- Six a year: the drum that holds a foundry ladle's cast refractory lining.
- Datum: z up from the bottom plate, angles from the pouring spout's middle.
- The lining needs 910 inside diameter and a height of about 960.
- A stiffening hoop of 922.7 inside diameter sits from z 333 to 743. It has steam holes of 10 at z 453 and 643, twelve to a row, the first 15 degrees from the spout.
- Pouring spout: a channel 280 wide, its floor at z 753. Slag spout opposite: its lined channel crosses the drum's wall at about z 940 and is 50 wide.
- Load: 1,200 kg of iron about 0.4 m deep; the trunnions pull on the hoop, not on the drum.
- The lining is poured wet and dried in place.

Iron 0.4 m deep presses with about 27 kPa; on a 455 radius and a 6.35 wall that is only 2 MPa. Welding heat and handling set the wall, so 6.35 mm S235 it is.

I laser-cut everything in the flat sheet, then roll it to 910 inside and weld one seam. Cutting the openings in a finished drum would be slower and less true.

The pouring notch is 280 wide and 210 deep, down to the spout's floor. The slag notch is 110 wide and 55 deep, wider and deeper than its channel, so that lining stands on both sides and below.

Trapped steam would burst the lining as it dries. Holes of 8 stand in five rows at 30 degree steps. Two rows meet the hoop's 10 holes and are smaller, so they still line up if the hoop sits slightly off. Two places of the top row fall into the pouring notch, which leaves 58 holes.

The model, in build123d:

```python
"""Ladle shell. It stands on the bottom plate at z = 0; bearings run from +X, so the pouring spout's middle is at 90 degrees.

LADLE_TOP, SPOUT_ROOT and VENT_W are heights from a level SHELL_Z (187.33) below z = 0.
"""

import math
from build123d import *

T6 = 6.35
T10 = 9.53
RUNNER = (203.2, 101.6, T6)
SLAT = (127, 76.2, 3.2)
PALLET_TOP = RUNNER[1] + SLAT[1]
LADLE_R = 455
LADLE_TOP = 1150
VENT_D = (8, 10)
VENT_W = (260, 450, 640, 830, 1020)
VENTS = 12
SPOUT_W = 280
SPOUT_ROOT = 940
SLAG_NOTCH = (110, 55)
SHELL_Z = PALLET_TOP + T10
NOTCHES = [(90, math.degrees(math.asin(SPOUT_W / 2 / LADLE_R)), LADLE_TOP - SPOUT_ROOT), (270, math.degrees(SLAG_NOTCH[0] / 2 / LADLE_R), SLAG_NOTCH[1])]  # bearing, half angle, depth
RIGHT = (1, 0, 0)
UP = (0, 0, 1)


def sin(degrees):
    return math.sin(math.radians(degrees))


def cos(degrees):
    return math.cos(math.radians(degrees))


def facing(way, x=0, y=0, z=0):
    """A place whose z points along way; its y stays upright where it can."""
    return Location(Plane((x, y, z), Vector(UP).cross(Vector(way)) if way[0] or way[1] else RIGHT, way))


def outline(points, mode=Mode.ADD):
    """A polygon in the open sketch, whichever way round its corners run."""
    area = sum(a[0] * b[1] - a[1] * b[0] for a, b in zip(points, [*points[1:], points[0]]))
    Polygon(*(points if area > 0 else points[::-1]), align=None, mode=mode)


def ring_section(outside, inside):
    with BuildSketch() as section:
        Circle(outside / 2)
        Circle(inside / 2, mode=Mode.SUBTRACT)
    return section.sketch


def vents(foot, top):
    """Bearing and height of each steam hole in a ring that reaches from foot to top."""
    return [(360 * (k + 0.5) / VENTS, w - foot) for w in VENT_W if foot < w < top for k in range(VENTS)]


def vented(d, spots):
    with Locations(*[Rot(0, 0, bearing) * facing(RIGHT, LADLE_R + T6, 0, z) for bearing, z in spots]):
        Hole(d / 2, 15)


def shell_blank(gap=0):
    with BuildPart() as shell:
        extrude(ring_section(2 * (LADLE_R + T6 + gap), 2 * (LADLE_R - gap)), amount=LADLE_TOP - SHELL_Z + gap)
        for bearing, half, depth in NOTCHES:
            half -= math.degrees(gap / LADLE_R)
            with BuildSketch(Plane.XY.offset(LADLE_TOP - SHELL_Z + gap)):
                outline([(0, 0), *[(2 * LADLE_R * cos(a), 2 * LADLE_R * sin(a)) for a in (bearing - half, bearing + half)]])
            extrude(amount=-depth, mode=Mode.SUBTRACT)
    return shell.part


with BuildPart() as shell:
    add(shell_blank())
    vented(VENT_D[0], vents(SHELL_Z, LADLE_TOP))

result = shell.part
```
